This beam carries the outer ends of both wheel axles on an underwater crawler's track, and it should not add weight in sea water. Positions are in mm from midway between the cross ribs, on the axles' line. At −428 the inner face holds a 20 × 42 × 12 bearing loaded with 740 N; a 26 mm collar beyond it must reach the outer face. At 524 a 20 mm idler axle moves 14 inward and 6 outward. A sprung M6 screw, 9 from the inner face, draws that axle back with 820 N from an end face 30 to 40 beyond it.

Four M8 screws hold the beam to cross ribs at ±245, 35 above and below the line. The hull passes 105 below the line, so stay within 80 of it. The water is 5 to 35 °C, and two beams are needed a year.

Polypropylene floats, and 30 mm sheet milled from one face needs no tooling. The beam is 1,038 mm long and 114 high, so its lower edge stays 48 mm off the hull.

The belt squeezes the beam lengthwise. A 300 × 50 mm slot in the middle takes 0.4 kg off the beam in air, at the cost of 0.05 kg of lift in sea water, and leaves 64 × 30 mm of section; 820 N on that is 0.4 MPa. The bearing's 740 N enters 9 mm inward of mid-thickness, and on a section modulus of 9,600 mm³ that bending adds 0.7 MPa at the inner face. The sum, 1.1 MPa, is still low enough for a plastic that creeps.

The bearing presses into a 41.8 mm seat, 12 deep. Behind it a 36 mm relief, 1 mm deep, keeps the inner ring from rubbing and leaves a shoulder for the outer ring, and a 30 mm hole lets the collar through.

The idler's slot is 20.2 mm wide and 40.2 long, just its travel. The beam ends 36 mm beyond the axle, which leaves 20 mm of plastic behind the slot for the springs to push on. The M6 screw has a 6.6 mm hole from that end. The corners are cut off by 30 × 25 mm.

The model, in build123d:

```python
"""Track beam. x along the robot, z outward from the inner face."""

from build123d import *

CLEAR = {2.5: 2.9, 3: 3.4, 4: 4.5, 5: 5.5, 6: 6.6, 8: 9, 10: 11}
BELT_PITCH = 14
SPAN_TEETH = 68
WHEELBASE = BELT_PITCH * SPAN_TEETH
DRIVE_Y = -428
IDLER_Y = DRIVE_Y + WHEELBASE
SLACK, TAKE_UP = 14, 6  # travel of the idler's axle, to fit the belt and to tighten it
IDLER_SLOT_Y = IDLER_Y + (TAKE_UP - SLACK) / 2
WHEEL_BEARING = (20, 42, 12)  # 6004
PLASTIC_SEAT = WHEEL_BEARING[1] - 0.2  # a bearing's press fit in plastic; a shoulder and a spacer keep it in
SHAFT_D, WHEEL_RELIEF = WHEEL_BEARING[0], 36  # the relief clears a bearing's inner ring
BEAM_T = 30
BEAM_H = 114
BEAM_Y = (-478, 560)
BEAM_CUT = (30, 25)
BEAM_SLOT, BEAM_HOLE = (300, 50, 10), 30
RIB_Y = 245
RIB_SCREW_Z = 35
JACK_IN = 9


def corners(x, y):
    return [(i * x, j * y) for i in (-1, 1) for j in (-1, 1)]


def bore(at, along, d, depth, point=False):
    """A hole from a point on a face; with point, it ends in the drill's cone."""
    with Locations(Plane(at, z_dir=along)):
        Cylinder(d / 2, depth, align=(Align.CENTER, Align.CENTER, Align.MIN), mode=Mode.SUBTRACT)
        if point:
            with Locations((0, 0, depth)):
                Cone(d / 2, 0, 0.3 * d, align=(Align.CENTER, Align.CENTER, Align.MIN), mode=Mode.SUBTRACT)


UP = (0, 0, 1)

(front, rear), (run, drop), half = BEAM_Y, BEAM_CUT, BEAM_H / 2
upper = [(rear, half - drop), (rear - run, half), (front + run, half), (front, half - drop)]
with BuildPart() as beam:
    with BuildSketch():
        Polygon(*upper, *[(x, -y) for x, y in upper[::-1]], align=None)
        RectangleRounded(*BEAM_SLOT, mode=Mode.SUBTRACT)
        with Locations((IDLER_SLOT_Y, 0)):
            SlotCenterToCenter(SLACK + TAKE_UP, SHAFT_D + 0.2, mode=Mode.SUBTRACT)
        with Locations(*corners(RIB_Y, RIB_SCREW_Z)):
            Circle(CLEAR[8] / 2, mode=Mode.SUBTRACT)
    extrude(amount=BEAM_T)
    bore((DRIVE_Y, 0, 0), UP, BEAM_HOLE, BEAM_T)
    bore((DRIVE_Y, 0, 0), UP, WHEEL_RELIEF, WHEEL_BEARING[2] + 1)
    bore((DRIVE_Y, 0, 0), UP, PLASTIC_SEAT, WHEEL_BEARING[2])
    bore((rear, 0, JACK_IN), (-1, 0, 0), CLEAR[6], rear - IDLER_Y)

result = beam.part
```
